- The hand of a desktop robot arm: it carries the jaw servo and is itself the lower finger.
- Datum: roll axis at the face of the roll horn, which is 19.2 mm across with four M3 on a 14 circle. It is the only fixing. Left and right are as seen from in front of the arm. Its centre screw stands 0.9 proud.
- Jaw servo: level axis 23.4 ahead and 20.2 up, output to the left, tail down to −14.9; 24.7 long fore and aft, 32 wide, and 34.8 over the ridges on its two sides. Four 2 mm screws, 10.25 before and behind its axis, at heights −8.8 left and −12.6 right. One plug enters on the right. The servo is set to cut out at 50 °C.
- The upper finger swings on that axis. Its tip reaches 105 ahead and, when parallel, lies 8 above the datum.
- A peg on the wrist, 12 to 16 right and 9 to 15 up, reaches 4.8 ahead. Stop against it just past 160° of roll each way.
- Loads: 39 N pinch and 4.9 N payload, 98 ahead.
- Soft pads may be tied on. 1,000 a year, indoors.

One piece serves as cradle and finger, so the pinch closes without a joint between them. It is PLA, printed on its keel, with the pocket and the gripping steps on top.

The roll screws go in from inside, through the 5.5 mm back plate, before the servo fills the pocket. A shallow recess centres the hand on the horn. A lug on the back meets the peg at about 161° each way.

The servo drops in from above. The right wall is the higher one, so a recess inside it lets the plug slide down with the servo. A 10 mm hole underneath lets the user push the servo out again.

The finger tapers and is hollow. At 76 mm ahead the pinch bends it by 39 × 0.0225 = 0.88 N m. Its skins lie 9 mm apart, so they carry 98 N, about 4 MPa. Holes of 2 mm along back and flank are for fixing soft pads; those near the tip are blind.

The part in CadQuery (millimetres):

```python
"""Fixed jaw."""

import math
import cadquery as cq

JAW_AHEAD, JAW_RISE = 23.4, 20.2
THROUGH = 60  # length of a cut that runs out of its piece
SERVO_NOSE, SERVO_TAIL, SERVO_WIDTH = -10.1, 35.1, 24.7
COVER_TOP = 15.6
COVER_BOTTOM = -16.4
TOP_RIDGE_Z, TOP_RIDGE_WIDTH = 16.7, 14
REAR_RIDGE_Z, REAR_RIDGE_WIDTH, REAR_RIDGE_X = -18.1, 18.2, (17, 29.5)
FIXING_Y = 10.25
FIXING_TOP = 29
FIXING_REAR = 32.8
HORN_D = 19.2
HORN_CIRCLE = 14
SOCKET_X, SOCKET_Y = 14.1, 4.9
PIN_PITCH = 2.5
SOCKET_SIZE, SOCKET_FLOOR = (9.8, 4.9, 6), 0.8
PLUG_SIZE = (8.5, 3.5, 10)
PLUG_END = COVER_BOTTOM + SOCKET_SIZE[2] - SOCKET_FLOOR - PLUG_SIZE[2]  # on a servo, the plugs stand out past the idler horn
WIRE_D = 2
M3_HOLE, M3_SINK, M3_FLOOR = 3.2, 5.9, 3.2  # the screws take the horns' whole thread, and end short of the case
M2_HOLE, M2_SINK, M2_FLOOR = 2.2, 4.2, 1.8  # leaves two diameters of thread in the plastic
FIT = 0.2
LEAD_IN = 0.5
PLUG_ROOM = 0.4
FORK_R = 11.7
EDGE_R = 4
GROOVE = 5.4, 3.8, 1.1  # lets the horn screw pass: width, width at its floor, depth
VENT, VENT_PITCH = 4.6, 8.8
CORE_WALL = 1.2
CORE_BEVEL = 3
CORE_RIB = 0.9
CELL_WIDTH = 8
CLIP_HOOK = (5, 4), (0.9, 4), (0.9, 2.6), (3.3, 2.6), (3.9, 2)
FOOT_R = 2
LUG_HEIGHT = 3.7
LUG_R, LUG_TIP_R, LUG_ANGLE, LUG_SPAN = (14.5, 21), 18.5, 229, 16  # roll stop of the hand
HAND_BACK, HAND_FRONT, HAND_BOTTOM, HAND_TOP, HAND_HALF, HAND_KEEL = -5.3, -37.2, -35.1, 29.8, 24, 15.5
HAND_PLATE = SERVO_WIDTH / 2 + FIT - JAW_AHEAD
HAND_HIGH_SIDE = (HAND_KEEL, HAND_BOTTOM), (HAND_KEEL, -25), (HAND_HALF, -12), (HAND_HALF, 15), (18, HAND_TOP)
HAND_LOW_SIDE = (HAND_KEEL, HAND_BOTTOM), (HAND_KEEL, -25), (22, -16), (22, 19), (18, HAND_TOP)
HAND_WALL_TOP, HAND_LOW_WALL, HAND_BEVEL, HAND_MOUTH = (14.8, 1.9), -4, (-28.4, 20), 27
HAND_BOSS_R, HORN_PILOT, HAND_EDGE_R, WALL_EDGE = (10.9, 12), 1, 2.4, 1.5
EJECT_D, CAMERA_HOLES = 10, (3.1, -5)
FINGER_HEEL, FINGER_TIP = -44, (-104.4, -12.9)
FINGER_STEPS = (HAND_FRONT, -15.1), (-45.2, -13.4), (-64.8, -11.6), (-84.4, -9.9), (-94.5, -7.9)
FINGER_PLAN = (-40, HAND_KEEL), (-50, 11.2), (-96, 5.6)
KEEL_WELL = -34, 13.8, -33.7  # open under servo 6, which stands on its ribs: front, half width, floor
PLATE_RECESS, PLATE_RECESSES = 3.2, ((-33.7, -13), (13, 26.5))  # in the back plate, behind servo 6: depth, and from and to
FINGER_CORE = (-35.2, 14, -31.5, -16.9), (-39.5, 14, -31.5, -16.9), (-46, 11.4, -30.7, -16.9), (-49.5, 9.9, -29.7, -15.3), (-64, 8.2, -24.3, -15.3)  # x, half width, floor, roof 1.8 under the gripping steps
FINGER_TIP_CORE = (-65.4, 7.9, -23.7, -13.5), (-76, 6.6, -19.9, -13.5)
PAD_HOLE, PAD_PITCH, PAD_DEPTH = 2, 9, 3  # holes for soft finger pads
PAD_THROUGH = 4.5  # those in the finger's back open into its cells, but for the two nearest the tip
FINGER_SIDE_HOLES = ((-52, -25.8), (-88, -15), 5)
SERVO_6 = cq.Location(cq.Plane((-JAW_AHEAD, 0, JAW_RISE), (0, 0, -1), (0, 1, 0)))  # the high wall's screws take the holes of its socket side, 3.8 lower than those of its output side
HORN_HOLES = [(x * HORN_CIRCLE / math.sqrt(8), y * HORN_CIRCLE / math.sqrt(8)) for x in (1, -1) for y in (1, -1)]


def stairs(steps, end):
    """The corners of a stepped gripping face: each step's start and level, and where the last ends."""
    ends = [x for x, _ in steps[1:]] + [end]
    return [corner for (x, level), to in zip(steps, ends) for corner in ((x, level), (to, level))]


def teardrop(d, point, depth):
    """A hole that prints without support, its point at that angle."""
    s = d / math.sqrt(8)
    outline = cq.Workplane().moveTo(s, s).threePointArc((-d / 2, 0), (s, -s)).lineTo(2 * s, 0).close()
    return outline.extrude(depth).rotate((0, 0, 0), (0, 0, 1), point)


def screw_hole(d, sink, floor, point):
    """A counterbored hole that runs up from the clamped face at z = 0."""
    hole = cq.Workplane().circle(d / 2).extrude(floor)
    return hole.union(teardrop(sink, point, THROUGH / 2).translate((0, 0, floor)))


def fixing_places():
    """Where the tapping screws meet the servo's covers, z pointing out."""
    top = [cq.Location((FIXING_TOP, y, COVER_TOP + FIT)) for y in (FIXING_Y, -FIXING_Y)]
    return top + [cq.Location((FIXING_REAR, y, COVER_BOTTOM - FIT), (1, 0, 0), 180) for y in (FIXING_Y, -FIXING_Y)]


def servo_outline(play, rear_ridge=True):
    """The corners (y, z) of the servo seen from its tail, with play all round."""
    side, top, rear = SERVO_WIDTH / 2 + play, TOP_RIDGE_WIDTH / 2 + play, REAR_RIDGE_WIDTH / 2 + play
    half = [(top, TOP_RIDGE_Z + play), (top, COVER_TOP + play), (side, COVER_TOP + play), (side, COVER_BOTTOM - play)]
    if rear_ridge:
        half += [(rear, COVER_BOTTOM - play), (rear, REAR_RIDGE_Z - play)]
    return [*half, *[(-y, z) for y, z in reversed(half)]]


def servo_mouth(x, slope=0):
    """The lead-in of a pocket whose rim lies at x, and moves by slope for each mm of y."""
    rims = [
        cq.Wire.makePolygon([cq.Vector(x + depth + slope * y, y, z) for y, z in servo_outline(FIT + LEAD_IN - depth)], close=True)
        for depth in (-LEAD_IN, LEAD_IN)
    ]
    return cq.Solid.makeLoft(rims, True)


def servo_pocket():
    """The room for a servo that slides in tail first."""
    length = SERVO_TAIL - SERVO_NOSE
    body = cq.Workplane("YZ", origin=(SERVO_TAIL, 0, 0)).polyline(servo_outline(FIT, False)).close().extrude(-length)
    ridge = cq.Workplane("YZ", origin=(REAR_RIDGE_X[1] + FIT, 0, 0)).polyline(servo_outline(FIT)).close().extrude(-length)
    return body.union(ridge)


def lofted_core(sections, webs):
    """Cells side by side, through bevelled rectangles that stand across x."""
    wires = []
    for x, half, floor, roof in sections:
        side = [(half - CORE_BEVEL, floor), (half, floor + CORE_BEVEL), (half, roof - CORE_BEVEL), (half - CORE_BEVEL, roof)]
        outline = side + [(-y, z) for y, z in reversed(side)]
        wires.append(cq.Wire.makePolygon([cq.Vector(x, y, z) for y, z in outline], close=True))
    core = cq.Workplane(obj=cq.Solid.makeLoft(wires, True))
    if webs:
        core = core.cut(cq.Workplane().rarray(1, CELL_WIDTH, 1, webs).box(3 * THROUGH, CORE_RIB, 2 * THROUGH))
    return core


def cable_clip(length, foot, root=1):
    """Two facing hooks on the face z = 0, for a flat cable that runs along x."""
    return (
        cq.Workplane("YZ")
        .polyline([(foot, -root), (foot, 0), *CLIP_HOOK, (CLIP_HOOK[-1][0], -root)])
        .close()
        .extrude(length / 2, both=True)
        .edges("|X and >Z")
        .fillet(0.6)
        .mirror("XZ", union=True)
    )


def finger_plan(half, tip):
    """A tapering finger seen from above, closed by a round nose at x = tip."""
    x, y = half[-1]
    flank = (cq.Vector(*half[-1]) - cq.Vector(*half[-2])).normalized()
    return (
        cq.Workplane()
        .polyline([*[(x, -y) for x, y in reversed(half)], *half])
        .spline([(tip, 0), (x, -y)], tangents=[(flank.x, flank.y), (0, -1), (-flank.x, flank.y)], includeCurrent=True)
        .close()
    )


def pad_holes(start, end, first, count):
    """Places along a finger's back, given by two points of its side view; z points out."""
    origin = cq.Vector(start[0], 0, start[1])
    along = (cq.Vector(end[0], 0, end[1]) - origin).normalized()
    return [cq.Plane(origin + along * (first + k * PAD_PITCH), along, along.cross(cq.Vector(0, 1, 0))) for k in range(count)]


def side_holes(row, plan):
    """Places along a finger's flank at +y, whose plan ends with the flank's two corners."""
    first, last, count = row
    (x0, y0), (x1, y1) = plan[-2:]
    spots = [[a + (b - a) * k / (count - 1) for a, b in zip(first, last)] for k in range(count)]
    return [(x, y0 + (y1 - y0) * (x - x0) / (x1 - x0) + LEAD_IN, z) for x, z in spots]


def plug_way():
    """The plug of servo 6 slides down a recess inside the high wall, and its wires lie in a notch of the rim."""
    recess = cq.Workplane().box(SERVO_WIDTH, SERVO_WIDTH, -PLUG_END, centered=False).translate(
        (SOCKET_X + PLUG_SIZE[1] / 2 + PLUG_ROOM - SERVO_WIDTH, SOCKET_Y - PLUG_SIZE[0] / 2 - PLUG_ROOM, PLUG_END - PLUG_ROOM)
    )
    notch = (
        cq.Workplane()
        .box(SERVO_WIDTH, SERVO_WIDTH, THROUGH, centered=False)
        .edges("|Z")
        .fillet(WIRE_D / 2 + FIT)
        .translate((SOCKET_X + WIRE_D / 2 + FIT - SERVO_WIDTH, SOCKET_Y - PIN_PITCH - WIRE_D / 2 - FIT, -THROUGH))
    )
    return recess.union(notch)


# finger
heel = (FINGER_HEEL, HAND_BOTTOM)
hand = (
    cq.Workplane("XZ")
    .polyline([(HAND_FRONT, HAND_BOTTOM), *stairs(FINGER_STEPS, FINGER_TIP[0] - 1), (FINGER_TIP[0] - 1, FINGER_TIP[1] + 0.4), heel])
    .close()
    .extrude(HAND_HALF, both=True)
    .intersect(finger_plan([(HAND_FRONT, HAND_KEEL), *FINGER_PLAN], FINGER_TIP[0]).extrude(THROUGH, both=True))
)

# cradle
cradle = (
    cq.Workplane("YZ", origin=(HAND_BACK, 0, 0))
    .polyline([*HAND_LOW_SIDE, *[(-y, z) for y, z in reversed(HAND_HIGH_SIDE)]])
    .close()
    .extrude(HAND_FRONT - HAND_BACK)
    .edges("|X and >Z")
    .fillet(EDGE_R + 2)
)
hand = hand.union(cradle)
backs = hand.faces().filter(lambda f: f.geomType() == "PLANE" and f.normalAt().z < -0.9)
hand = backs.edges().filter(lambda e: e.BoundingBox().xlen > FIT).fillet(HAND_EDGE_R)
hand = hand.faces(">X").edges().fillet(FOOT_R)

# the high wall slopes under the moving jaw, and the back plate's crown is round
crown = HAND_TOP + FIT
above = (
    cq.Workplane("XZ")
    .moveTo(HAND_PLATE, HAND_WALL_TOP[0])
    .lineTo(HAND_PLATE, crown - HAND_EDGE_R)
    .tangentArcPoint((HAND_EDGE_R, HAND_EDGE_R))
    .lineTo(0, crown)
    .lineTo(0, THROUGH)
    .lineTo(HAND_FRONT, THROUGH)
    .lineTo(HAND_FRONT, HAND_WALL_TOP[1])
    .close()
    .extrude(THROUGH, both=True)
)
hand = hand.cut(above)

# the cable passes over the low wall
hand = hand.cut(cq.Workplane().box(THROUGH, THROUGH, THROUGH, centered=False).translate((HAND_PLATE - THROUGH, 0, HAND_LOW_WALL)))
bevel = (
    cq.Workplane(origin=(0, 0, HAND_HIGH_SIDE[1][1]))
    .polyline([(HAND_BEVEL[0], -HAND_HALF), (HAND_FRONT, -HAND_BEVEL[1]), (HAND_FRONT, -HAND_HALF)])
    .close()
    .extrude(THROUGH)
)
hand = hand.cut(bevel)
rims = hand.edges().filter(lambda e: abs(e.Center().y) > HAND_KEEL + 1 and e.Center().x < HAND_PLATE - 1)
hand = rims.filter(lambda e: e.BoundingBox().zmin > HAND_LOW_WALL - FIT or e.Center().x < HAND_FRONT + FIT).fillet(WALL_EDGE)

hand = hand.cut(servo_pocket().val().moved(SERVO_6))
for place in fixing_places():
    hand = hand.cut(screw_hole(M2_HOLE, M2_SINK, M2_FLOOR, 180).val().moved(SERVO_6 * place))

# lead-ins on both walls
slope = (HAND_WALL_TOP[1] - HAND_WALL_TOP[0]) / (HAND_PLATE - HAND_FRONT)
high_rim = JAW_RISE - HAND_WALL_TOP[0] - slope * (HAND_PLATE + JAW_AHEAD)
for mouth, side in ((servo_mouth(high_rim, -slope), -1), (servo_mouth(JAW_RISE - HAND_LOW_WALL), 1)):
    room = cq.Workplane(origin=(HAND_PLATE - THROUGH / 2, side * THROUGH / 2, 0)).box(THROUGH, THROUGH, THROUGH)
    hand = hand.cut(room.intersect(mouth.moved(SERVO_6)))

hand = hand.cut(
    cq.Workplane(origin=(HAND_FRONT, 0, JAW_RISE - SERVO_TAIL)).box(FORK_R, HAND_MOUTH, THROUGH, centered=(True, True, False))
)
# to push the servo out
hand = hand.cut(cq.Workplane(origin=(-JAW_AHEAD, 0, 0)).circle(EJECT_D / 2).extrude(-THROUGH))
# for a camera bracket
hand = hand.cut(cq.Workplane("XZ").pushPoints([(-JAW_AHEAD, z) for z in CAMERA_HOLES]).circle(M3_HOLE / 2).extrude(THROUGH))
hand = hand.cut(plug_way().val().moved(SERVO_6))

# boss on the roll horn: 4 x M3 on a 14 mm circle
horn = cq.Plane((HORN_PILOT, 0, 0), (0, 0, 1), (-1, 0, 0))
hand = hand.union(cq.Workplane(obj=cq.Solid.makeCone(*HAND_BOSS_R, HORN_PILOT - HAND_BACK).moved(cq.Location(horn))))
hand = hand.cut(
    cq.Workplane(obj=cq.Solid.makeCone(HORN_D / 2 + FIT + LEAD_IN / 2, HORN_D / 2 + FIT, HORN_PILOT).moved(cq.Location(horn)))
)
hand = hand.cut(cq.Workplane(horn).circle(GROOVE[0] / 2).extrude(HORN_PILOT + GROOVE[2]))
for x, y in HORN_HOLES:
    hand = hand.cut(screw_hole(M3_HOLE, M3_SINK, M3_FLOOR, 0).val().moved(cq.Location(horn) * cq.Location((x, y, HORN_PILOT))))

# roll stop, with a sloping back
lug = (
    cq.Workplane("XZ")
    .polyline([(HAND_BACK, LUG_R[0]), (HAND_BACK + LUG_HEIGHT, LUG_R[0]), (HAND_BACK + LUG_HEIGHT, LUG_TIP_R), (HAND_BACK, LUG_R[1])])
    .close()
    .revolve(LUG_SPAN, (0, 0, 0), (1, 0, 0))
    .rotate((0, 0, 0), (1, 0, 0), LUG_ANGLE - LUG_SPAN / 2)
)
hand = hand.union(lug)

clip_place = cq.Plane(((HAND_BACK + HAND_PLATE) / 2 - 0.7, HAND_LOW_SIDE[2][0], 5), (1, 0, 0), (0, 1, 0))
hand = hand.union(cq.Workplane(obj=cable_clip(4.2, 6).val().moved(cq.Location(clip_place))))

for place in [*pad_holes(heel, FINGER_TIP, 7, 6), cq.Plane((FINGER_HEEL + 4, 0, HAND_BOTTOM))]:
    hand = hand.cut(cq.Workplane(place).circle(PAD_HOLE / 2).extrude(PAD_THROUGH, both=True))
for spot in side_holes(FINGER_SIDE_HOLES, FINGER_PLAN):
    hand = hand.cut(cq.Workplane("XZ", origin=spot).circle(PAD_HOLE / 2).extrude(PAD_DEPTH))

well_depth = JAW_RISE - SERVO_TAIL - KEEL_WELL[2]
well = (
    cq.Workplane(origin=((HAND_PLATE + KEEL_WELL[0]) / 2, 0, KEEL_WELL[2]))
    .box(HAND_PLATE - KEEL_WELL[0], 2 * KEEL_WELL[1], well_depth, centered=(True, True, False))
    .cut(cq.Workplane(origin=(-JAW_AHEAD, 0, KEEL_WELL[2])).circle(EJECT_D / 2 + CORE_WALL).extrude(well_depth))
    .cut(cq.Workplane(origin=(-JAW_AHEAD, 0, KEEL_WELL[2])).rect(THROUGH, CORE_WALL).extrude(well_depth))
)
hand = hand.cut(well)

for low, high in PLATE_RECESSES:
    recess = (
        cq.Workplane("XZ")
        .polyline([(HAND_PLATE, low), (HAND_PLATE + PLATE_RECESS, low), (HAND_PLATE + PLATE_RECESS, high - PLATE_RECESS), (HAND_PLATE, high)])
        .close()
        .extrude(KEEL_WELL[1], both=True)
    )
    hand = hand.cut(recess)

hand = hand.cut(lofted_core(FINGER_CORE, 2)).cut(lofted_core(FINGER_TIP_CORE, 0))

# the finger's cells open into the well
x, _, floor, roof = FINGER_CORE[0]
vents = (
    cq.Workplane(cq.Plane((x, 0, (floor + roof) / 2), (0, 0, 1), (1, 0, 0)))
    .rarray(VENT_PITCH, VENT_PITCH, 1, 3)
    .polygon(4, VENT)
    .extrude(CORE_WALL)
)
hand = hand.cut(vents)

result = hand
```
